The winding shaft of a toy clockwork takes a key at one end, coils a spring and carries the wheel that the spring drives. Positions are in mm from the inner face of the right plate, leftward positive. The plates have holes of 3.0 (from -0.4 to 0) and 1.9 (9.0 to 9.4). A guard disc with a 4.3 bore lies at 1.4 to 1.6, then the spring strip, 5 wide and 0.15 thick, to 6.6. Shim and ratchet disc, with 2.42 square holes, fill 6.65 to 7.2. The main wheel, bore 1.85, runs loose at 7.25 to 7.75, and a pressed ring, bore 1.75, follows to 8.9. A moving leg passes at 11. The key's socket is 2.5 square and 6 deep, and its mouth must stay beyond -5. The spring gives 24 N mm; fingers give up to 150. Make 50,000 a year.

The key's 150 N mm sets the size. A 2.4 mm square carries it at 150 / (0.208 × 2.4³) = 52 MPa, well within cold-headed C10C. The square keeps round corners of 2.9 mm, the size of the journal in the right plate. It runs out to -11.5, so the socket's floor stops the key with its mouth at -5.5.

The spring winds on a core of 4.2 mm. A 4.9 mm collar beside it holds the guard disc and stands 0.1 mm off the plate. Past the core a short square drives shim and ratchet, and a 1.8 mm journal carries wheel, ring and left bearing. It ends at 9.9, clear of the leg.

Four blows form all this, and the ratchet's square is trimmed. Only the notch for the spring's tang is milled. Its floor lies 0.95 mm from the axis, just outside the journal's 0.9 mm radius, so the cutter can run out over the end without touching the bearing. One lip is rounded to 0.6 mm for the strip's bend.

The part in FreeCAD (millimetres):

```python
"""Arbor. It lies along z, leftward positive; z = 0 is midway between the plates, 4.5 left of the right plate's inner face."""

from math import cos, radians, sin, sqrt

import FreeCAD as App
import Part
from FreeCAD import Vector

FLOAT = 0.1  # end play at a shoulder
MOTOR_IN = 4.5
PLATE_T = 0.4
MOTOR_OUT = MOTOR_IN + PLATE_T
MAIN_X = 2.75
SQUARE = 2.4
ARBOR_D = 2.9
CORE_D = 4.2
COLLAR_D = 4.9
NOTCH_AT, NOTCH_RUN_OUT = 0.95, 0.8  # the spring's tang hooks in a notch of the core, which stays outside the journals
FEELER = 0.05  # the main wheel's end play, set as the ring is pressed on
ARBOR_END, ARBOR_SHOULDER, ARBOR_TIP = -16.0, MAIN_X - FEELER, 5.4
JOURNAL_D = 1.8
SPRING_T = 0.15
SPRING_X = -2.9
SPRING_BEND = 0.6
SPRING_FIRST = 2.45
SPRING_STEP = 0.13
SPRING_HALVES = 46
RATCHET_T = 0.2
GUARD_T = 0.2
SHIM_T = 0.35
SHIM_X = ARBOR_SHOULDER - RATCHET_T - SHIM_T
LEAD_IN = 0.2


def polar(r, angle, about=(0, 0)):
    return (about[0] + r * cos(radians(angle)), about[1] + r * sin(radians(angle)))


def squared(part, flats, z0, z1):
    """A square whose corners keep the round of the wire."""
    waste = Part.makeBox(2 * COLLAR_D, 2 * COLLAR_D, z1 - z0, Vector(-COLLAR_D, -COLLAR_D, z0))
    core = Part.makeBox(flats, flats, z1 - z0 + 2, Vector(-flats / 2, -flats / 2, z0 - 1))
    return part.cut(waste.cut(core))


COILS = [(CORE_D + SPRING_T) / 2 + 0.02, *(SPRING_FIRST + k * SPRING_STEP for k in range(SPRING_HALVES - 1))]  # half coils; the first hugs the core
HOOK_R = SPRING_BEND + SPRING_T / 2
TANG_BEND = (sqrt((COILS[0] - HOOK_R) ** 2 - HOOK_R**2), -HOOK_R)  # the centre of the tang's bend, and of the notch's round lip
CRANK_X = MOTOR_OUT + FLOAT
notched = True

outline = [
    (0, ARBOR_END),
    (ARBOR_D / 2, ARBOR_END),
    (ARBOR_D / 2, FLOAT - MOTOR_IN),
    (COLLAR_D / 2, FLOAT - MOTOR_IN),
    (COLLAR_D / 2, SPRING_X - GUARD_T),
    (CORE_D / 2, SPRING_X - GUARD_T),
    (CORE_D / 2, SHIM_X),
    (ARBOR_D / 2, SHIM_X),
    (ARBOR_D / 2, ARBOR_SHOULDER),
    (JOURNAL_D / 2, ARBOR_SHOULDER),
    (JOURNAL_D / 2, ARBOR_TIP - LEAD_IN),
    (JOURNAL_D / 2 - LEAD_IN, ARBOR_TIP),
    (0, ARBOR_TIP),
    (0, ARBOR_END),
]
profile = Part.Face(Part.makePolygon([Vector(r, 0, z) for r, z in outline]))
arbor = profile.revolve(Vector(0, 0, 0), Vector(0, 0, 1), 360)
arbor = squared(arbor, SQUARE, ARBOR_END, -CRANK_X)
arbor = squared(arbor, SQUARE, SHIM_X, ARBOR_SHOULDER)

if notched:
    z = SPRING_X - NOTCH_RUN_OUT
    top, middle, side = (polar(SPRING_BEND, angle, TANG_BEND) for angle in (90, 45, 0))
    corners = [side, (COLLAR_D, side[1]), (COLLAR_D, COLLAR_D), (NOTCH_AT, COLLAR_D), (NOTCH_AT, top[1]), top]
    points = [Vector(x, y, z) for x, y in corners]
    edges = [Part.LineSegment(a, b).toShape() for a, b in zip(points, points[1:])]
    edges.append(Part.Arc(points[-1], Vector(middle[0], middle[1], z), points[0]).toShape())
    notch = Part.Face(Part.Wire(edges)).extrude(Vector(0, 0, ARBOR_TIP - SPRING_X))
    arbor = arbor.cut(notch)

result = arbor.removeSplitter()
Part.show(result)
```
